- Carries one lift motor of a spray drone on the end of its arm, and houses the speed controller.
- Datum: the motor's axis, at the height of the arm's axis; -x points to the body.
- Arm tube: 40 mm outside, ending at x = -47. A separate upper half clamps it with M3 screws at x = -86 and -58, y = ±25. A 2.5 mm pin at x = -71.5 enters the tube's underside.
- Motor: seats at z = 9.5 on a 56 mm flange with a 29.96 mm pilot down to z = 7, and four M3 threads on a 20 mm radius. Its lower bearing, 24 mm outside and flush with the pilot's end, must not drop out. A 15.5 mm part turns below it.
- Controller: potted, so water may reach it; 52 x 46 mm, z = -12 to 0, on an 87 mm cover with drain holes, held by four M3 screws on a 40.5 mm radius.
- Leads: a 19 x 10 mm rubber bush at z = -6.2 toward the tube; three motor leads on the +x side.
- Load: 120 N up, 6 N m about the axis. Rain and spray. 1,200 a year.

Motor seat, tube socket and controller room must stay in line, so all three are milled in one piece of 6061-T6, from three sides.

The body is an 88 mm drum with a 3 mm top and 2.5 mm walls. Four pillars inside take the cover's screws. A neck 58 mm wide joins the drum to the half socket, whose shell is 2.5 mm thick. At the tube's end the lift makes only 120 N x 47 mm = 5.6 N m.

A 30 mm recess centres the motor. At its foot a lip with a 21 mm opening lies 0.15 mm under the bearing: it traps the outer ring without pressing on it, and clears the turning part.

The pin's hole is a press fit, so the pin sets the motor upright on the tube. Windows and side scallops lighten the socket. A 16 x 6 mm slot at x = 34 passes the motor's leads.

The part in CadQuery (millimetres):

```python
"""Pod base."""

import math
import cadquery as cq

ROTOR_R = 650
THREADS = {3: (0.5, 2.5, 3.4), 4: (0.7, 3.3, 4.5), 5: (0.8, 4.2, 5.5)}
M3_CLEAR = THREADS[3][2]
DOWEL_TIGHT_D = 2.48
LEAD_SLOT_SIZE = (19, 10)
CLAMP_GAP = 0.8
TUBE_D = 40
TUBE_END = ROTOR_R - 47
MOTOR_D = 88
BASE_Z, BASE_FLOOR, BASE_WALL = (-12, 9.5), 3, 2.5
POD_SOCKET_X = (-93, TUBE_END - ROTOR_R)
POD_NECK_X, POD_NECK_HALF, POD_SHELL_R = -45, 29, 22.5
POD_FILLET = 7.5
POD_SCREWS_X, POD_SCREW_Y = (-86, -58), 25
POD_WINDOW, POD_WINDOW_X = (12, 18), (-81, -62)
POD_DOWEL_X = sum(POD_WINDOW_X) / 2
POD_WAIST_HALF, POD_WAIST_L, POD_WAIST_R = 23, 19, 5.5
LEAD_WAY_Z = -6.2
PHASE_HOLE_X, PHASE_SLOT = 34, (16, 6)
COVER_SCREW_R = 40.5
CARRIER_PILOT_D = 30
CARRIER_Z = 7
CARRIER_SCREW_R = 20
BEARING_SHOULDER_D = 21
KEEPER_D, KEEPER_Z = 33, (CARRIER_Z - 1.5, CARRIER_Z - 0.15)  # the base's lip under the lower bearing


def polar(radius, degrees):
    return radius * math.cos(math.radians(degrees)), radius * math.sin(math.radians(degrees))


def tapped_hole(d, depth):
    """A blind thread, with its tap drill two pitches deeper."""
    pitch, drill, _ = THREADS[d]
    floor = depth + 2 * pitch
    tip = floor + drill / 2 / math.tan(math.radians(70))
    return (
        cq.Workplane("XZ")
        .polyline([(0, 0), (d / 2, 0), (d / 2, depth), (drill / 2, depth), (drill / 2, floor), (0, tip)])
        .close()
        .revolve(360, (0, 0), (0, 1))
    )


COVER_SCREWS = [polar(COVER_SCREW_R, a) for a in (45, 135, 225, 315)]
CARRIER_SCREWS = [polar(CARRIER_SCREW_R, a) for a in (45, 135, 225, 315)]
POD_SCREWS = [(x, y) for x in POD_SCREWS_X for y in (-POD_SCREW_Y, POD_SCREW_Y)]


def tube_socket():
    """The base's half of the pod's tube socket across the arm."""
    lug = abs(BASE_Z[0])
    length = POD_NECK_X - POD_SOCKET_X[0]
    end = cq.Workplane("YZ", origin=(POD_SOCKET_X[0], 0, 0))
    above = (
        cq.Workplane("XY", origin=(POD_SOCKET_X[0] + length / 2, 0, -CLAMP_GAP / 2))
        .rect(2 * length, 4 * POD_NECK_HALF)
        .extrude(2 * POD_SHELL_R)
    )
    return (
        end.circle(POD_SHELL_R)
        .extrude(length)
        .union(end.rect(2 * POD_NECK_HALF, 2 * lug).extrude(length))
        .edges("|X")
        .filter(lambda e: abs(e.Center().y) < POD_SHELL_R and abs(abs(e.Center().z) - lug) < 0.01)
        .fillet(POD_FILLET)
        .cut(end.circle(TUBE_D / 2).extrude(POD_SOCKET_X[1] - POD_SOCKET_X[0]))
        .cut(above)
    )


def keyhole(d, nose_x, half_width, height):
    """A disc with a neck toward the body."""
    plane = cq.Workplane("XY", origin=(0, 0, BASE_Z[0]))
    return (
        plane.circle(d / 2)
        .extrude(height)
        .union(plane.center(nose_x / 2, 0).rect(-nose_x, 2 * half_width).extrude(height))
        .edges("|Z")
        .filter(lambda e: nose_x + 1 < e.Center().x < 0)
        .fillet(POD_FILLET)
    )


def base_cavity(height):
    radius = MOTOR_D / 2 - BASE_WALL
    plane = cq.Workplane("XY", origin=(0, 0, BASE_Z[0]))
    return (
        plane.circle(radius)
        .extrude(height)
        .cut(plane.pushPoints(COVER_SCREWS).circle(4).extrude(height))
        .edges("|Z")
        .filter(lambda e: abs(math.hypot(e.Center().x, e.Center().y) - radius) < 0.01 and abs(e.Center().y) > 1)
        .fillet(3.5)
    )


def socket_windows():
    return (
        cq.Workplane("XY")
        .pushPoints([(x, 0) for x in POD_WINDOW_X])
        .rect(*POD_WINDOW)
        .extrude(-POD_SHELL_R)
        .edges("|Z")
        .fillet(4)
    )


def socket_waist():
    """The scallops between the screws' lugs."""
    return (
        cq.Workplane("XY")
        .pushPoints([(sum(POD_SCREWS_X) / 2, side * (POD_WAIST_HALF + 7)) for side in (1, -1)])
        .rect(POD_WAIST_L, 14)
        .extrude(-POD_SHELL_R)
        .edges("|Z")
        .fillet(POD_WAIST_R)
    )


bottom, top = BASE_Z
phase_slot = cq.Workplane("XY").center(PHASE_HOLE_X, 0).slot2D(*PHASE_SLOT, 90).extrude(top)
keeper = cq.Workplane("XY", origin=(0, 0, KEEPER_Z[0])).circle(KEEPER_D / 2).extrude(top - KEEPER_Z[0])
lead_way = cq.Workplane("YZ", origin=(POD_SOCKET_X[1], 0, LEAD_WAY_Z)).slot2D(*LEAD_SLOT_SIZE).extrude(9)

base = (
    keyhole(MOTOR_D, POD_NECK_X, POD_NECK_HALF, top - bottom)
    .union(tube_socket())
    .cut(base_cavity(top - bottom - BASE_FLOOR))
    .cut(phase_slot)
    .union(keeper)
)
base = (
    base.copyWorkplane(cq.Workplane("XY", origin=(0, 0, top)))
    .cboreHole(BEARING_SHOULDER_D, CARRIER_PILOT_D, top - KEEPER_Z[1])
    .copyWorkplane(cq.Workplane("XY", origin=(0, 0, top)))
    .pushPoints(CARRIER_SCREWS)
    .hole(M3_CLEAR)
    .copyWorkplane(cq.Workplane("XY", origin=(0, 0, top)))
    .pushPoints(POD_SCREWS)
    .hole(3)
)
for x, y in COVER_SCREWS:
    base = base.cut(tapped_hole(3, 6.5).translate((x, y, bottom)))
base = (
    base.cut(lead_way)
    .cut(socket_windows())
    .cut(socket_waist())
    .copyWorkplane(cq.Workplane("XY", origin=(0, 0, top)))
    .pushPoints([(POD_DOWEL_X, 0)])
    .hole(DOWEL_TIGHT_D)
)

result = base
```
